Behind the open front rim of a small aircraft, one plate carries the payload and lets in the cooling air. From a datum on the centreline, it is held by four M3 screws that come through the rim from the front: at ±38.5 mm and 1 mm down, at the centre 35.5 mm up, and at the centre 28 mm down. The room behind the rim is an oval of about 86 × 75 mm, centred 4.7 mm above the datum. The payload bracket has four M3 holes on 34 × 27 mm, centred on the datum, and weighs 150 g with its load; a 10 g landing makes that 15 N. Users also tie on small instruments. The air leaves the aircraft through 700 mm², and the plate shouldn't be the narrower place. The workshop builds 60 a year.

Air sets the layout. Five windows of 16 × 7.8 mm, one above the other, give about 620 mm², and four upright slots of 18 × 4 mm add 270 mm². Together that exceeds the 700 mm² outlet, as long as the bracket doesn't cover the windows. The slots also take cable ties for small instruments, and the bars between the windows are 2.5 mm wide.

The plate is powder-printed in PA12. The nylon is tough enough for thin bars that get knocked, and so many openings cost nothing extra in this process. A thickness of 3 mm is ample for 15 N.

At the four screws the plate rises to 5 mm in round bosses of 8 mm, which hold threaded inserts 4 mm long. The screws then come from the front, and need no nuts inside the nose. The bracket's holes are plain 3.4 mm clearance holes.

The part in FreeCAD (millimetres):

```python
"""Nose plate."""

import FreeCAD as App
import Part
from FreeCAD import Vector

INSERT_D = 4
INSERT_LONG = 4
M3_CLEAR = 3.4
POD = [(-356, 44, 100, 23), (-325, 50, 111, 17), (-270, 56, 123, 10), (-200, 59, 129, 3), (-120, 62, 130, 0), (-60, 63, 130, 1),
       (-20, 63, 128, 6), (10, 61, 121, 11), (42, 58, 111, 16), (80, 55, 105, 21), (120, 52, 106, 26), (170, 49, 111, 31),
       (216, 47, 112, 35), (290, 42, 108, 40), (364, 38, 104, 45), (420, 34, 101, 50), (470, 31, 99.5, 54), (520, 29, 99, 56), (578, 28, 98.5, 56)]
NOSE_Y = -356
RIM_T = 2.4
PLATE_T = 3
PLATE_Z = 57
PLATE_INSET = 3.6
NOSE_SCREWS = [(38.5, 56), (-38.5, 56), (0, 92.5), (0, 29)]
WINDOW, WINDOW_PITCH, TIE_SLOT, TIE_SLOT_X, PAYLOAD_HOLES = (16, 7.8), 10.3, (18, 4), (15, 25), (34, 27)


def fair(rows, at):
    """The row at that place, on curves that pass through the given rows and never overshoot them."""
    k = min(max(sum(row[0] <= at for row in rows) - 1, 0), len(rows) - 2)
    step = rows[k + 1][0] - rows[k][0]
    t, out = (at - rows[k][0]) / step, []
    for column in range(1, len(rows[0])):
        rates = [(b[column] - a[column]) / (b[0] - a[0]) for a, b in zip(rows, rows[1:])]
        slopes = [rates[0], *(2 * p * q / (p + q) if p * q > 0 else 0 for p, q in zip(rates, rates[1:])), rates[-1]]
        out.append((1 + 2 * t) * (1 - t) ** 2 * rows[k][column] + t * t * (3 - 2 * t) * rows[k + 1][column]
                   + step * t * (1 - t) * ((1 - t) * slopes[k] - t * slopes[k + 1]))
    return out


def make_window(y, height):
    length, width = WINDOW
    box = Part.makeBox(length, width, height, Vector(-length / 2, y - width / 2, 0))
    upright = [e for e in box.Edges if e.BoundBox.ZLength > height / 2]
    return box.makeFillet(1, upright)


def make_tie_slot(x, height):
    r = TIE_SLOT[1] / 2
    y = TIE_SLOT[0] / 2 - r
    wire = Part.Wire([
        Part.LineSegment(Vector(x + r, -y, 0), Vector(x + r, y, 0)).toShape(),
        Part.Arc(Vector(x + r, y, 0), Vector(x, y + r, 0), Vector(x - r, y, 0)).toShape(),
        Part.LineSegment(Vector(x - r, y, 0), Vector(x - r, -y, 0)).toShape(),
        Part.Arc(Vector(x - r, -y, 0), Vector(x, -y - r, 0), Vector(x + r, -y, 0)).toShape(),
    ])
    return Part.Face(wire).extrude(Vector(0, 0, height))


def make_nose_plate():
    """Air inlet and payload plate; z points aft from its face, y down."""
    width, crown, belly = fair(POD, NOSE_Y + RIM_T)
    screws = [(x, PLATE_Z - z) for x, z in NOSE_SCREWS]
    height = INSERT_LONG + 1

    outline = Part.Ellipse(Vector(0, PLATE_Z - (crown + belly) / 2, 0),
                           width - PLATE_INSET, (crown - belly) / 2 - PLATE_INSET)
    plate = Part.Face(Part.Wire([outline.toShape()])).extrude(Vector(0, 0, PLATE_T))
    bosses = [Part.makeCylinder(INSERT_D, height, Vector(x, y, 0)) for x, y in screws]
    plate = plate.multiFuse(bosses).removeSplitter()

    cuts = [make_window(i * WINDOW_PITCH, height) for i in range(-2, 3)]
    cuts += [make_tie_slot(side * x, height) for x in TIE_SLOT_X for side in (1, -1)]
    cuts += [Part.makeCylinder(M3_CLEAR / 2, height, Vector(i * PAYLOAD_HOLES[0] / 2, j * PAYLOAD_HOLES[1] / 2, 0))
             for i in (-1, 1) for j in (-1, 1)]
    cuts += [Part.makeCylinder(INSERT_D / 2, height, Vector(x, y, 0)) for x, y in screws]
    return plate.cut(cuts).removeSplitter()


result = make_nose_plate()
Part.show(result)
```
